This block ties the mast of a small bench stand to its base plate, inside a moulded shell. The datum is the middle of its underside; y points to the rear.

- Below: a 10 mm steel plate with 5.5 mm holes at x ±9, and 4 mm dowels at y ±8 that stand 7 mm proud.
- Sides: two mast plates, 30 mm apart inside, with 4.5 mm holes at y 0, heights 46 and 64.
- Above: a panel whose underside lies at height 83. An M16 × 1.5 hose fitting passes down through it at y +1 and reaches 13 mm below that face.
- A 4.5 mm harness with plugs up to 7.5 mm across comes down through the fitting and leaves toward the front. It needs a cable tie just under the fitting.
- The foot goes in from above through an opening 46 × 27 mm.
- Load: up to 2.5 N m in any direction, at which the stand tips.
- 500 a year.

The foot has to be a spacer, an anchor and a cable duct at once. A block of 6061-T6, 30 × 26 × 83 mm, fills the space between the mast plates and reaches from base plate to panel. It is sawn from bar and milled, which suits 500 a year without tooling.

The load is small. Over the 13 mm from the screws to the block's edge, 2.5 N m asks about 190 N of two M5 screws, which engage over 10 mm. Two reamed holes take the dowels, so the mast stands square before the screws are tightened.

The fitting's thread is 17 mm deep and opens into a window, 16 mm wide and 48 mm high, that runs through from front to back. The harness turns out there, and the tie is fitted through it. The window leaves side walls of 7 mm, which take the M4 threads for the mast plates. It starts at height 20, clear of the screw holes from below.

The part in CadQuery (millimetres):

```python
"""Mast foot."""

import cadquery as cq

BASE_H = 85
PLATE_T = 10  # the steel bottom plate is the ballast
PANEL_T = 2
FOOT_H = 10
SHELL_Z = FOOT_H + PLATE_T
MAST_GAP = 30
MAST_Y = 60
TONGUE_SCREWS = (66, 84)
MAST_FOOT_D = 26
MAST_FOOT_H = BASE_H - PANEL_T
FOOT_WINDOW, FOOT_WINDOW_Z = (16, 48, 5.5), 44
FOOT_THREAD, FOOT_DOWEL = (5, 12), (4, 8)  # diameter and depth
FOOT_SCREW_SPAN, FOOT_DOWEL_SPAN = 18, 16
FITTING_THREAD = 16
FITTING_PITCH = 1.5
FITTING_Y = 61
FITTING_SEAT = 17  # depth of the threads that take it
LEAD_IN = 0.3
REAM_STOCK, REAM_ROOM = 0.15, 1
THREAD_PITCH = {2: 0.4, 2.5: 0.45, 3: 0.5, 4: 0.7, 5: 0.8, 16: FITTING_PITCH}


def pilot_depth(d, depth):
    return depth + 3 * THREAD_PITCH[d]


def drill(body, side, points, d, depth=None):
    """Plain holes that go into the body from one side."""
    return body.faces(side).workplane(origin=(0, 0, 0)).pushPoints(points).hole(d, depth)


def tapped(body, side, points, d, depth):
    """Blind threads with their tap drill's run-out."""
    body = drill(body, side, points, d - THREAD_PITCH[d], pilot_depth(d, depth))
    return drill(body, side, points, d, depth)


def reamed(body, side, points, d, depth):
    """Blind reamed holes with chamfered mouths, and the drilled ones that run on under them."""
    body = drill(body, side, points, d - REAM_STOCK, depth + REAM_ROOM)
    return (
        body.faces(side)
        .workplane(origin=(0, 0, 0))
        .pushPoints(points)
        .cskHole(d, d + 2 * LEAD_IN, 90, depth)
    )


foot = cq.Workplane("XY").box(MAST_GAP, MAST_FOOT_D, MAST_FOOT_H, centered=(True, True, False))

# the harness leaves through this window
width, height, radius = FOOT_WINDOW
window = (
    cq.Workplane("XZ", origin=(0, 0, FOOT_WINDOW_Z))
    .rect(width, height)
    .extrude(MAST_FOOT_D, both=True)
    .edges("|Y")
    .fillet(radius)
)
foot = foot.cut(window)

fitting = [(0, FITTING_Y - MAST_Y)]
foot = drill(foot, ">Z", fitting, FITTING_THREAD - FITTING_PITCH, MAST_FOOT_H - FOOT_WINDOW_Z)
foot = drill(foot, ">Z", fitting, FITTING_THREAD, FITTING_SEAT)

foot = drill(foot, ">X", [(0, z - SHELL_Z) for z in TONGUE_SCREWS], 4)

foot = tapped(foot, "<Z", [(-FOOT_SCREW_SPAN / 2, 0), (FOOT_SCREW_SPAN / 2, 0)], *FOOT_THREAD)
foot = reamed(foot, "<Z", [(0, -FOOT_DOWEL_SPAN / 2), (0, FOOT_DOWEL_SPAN / 2)], *FOOT_DOWEL)

result = foot
```
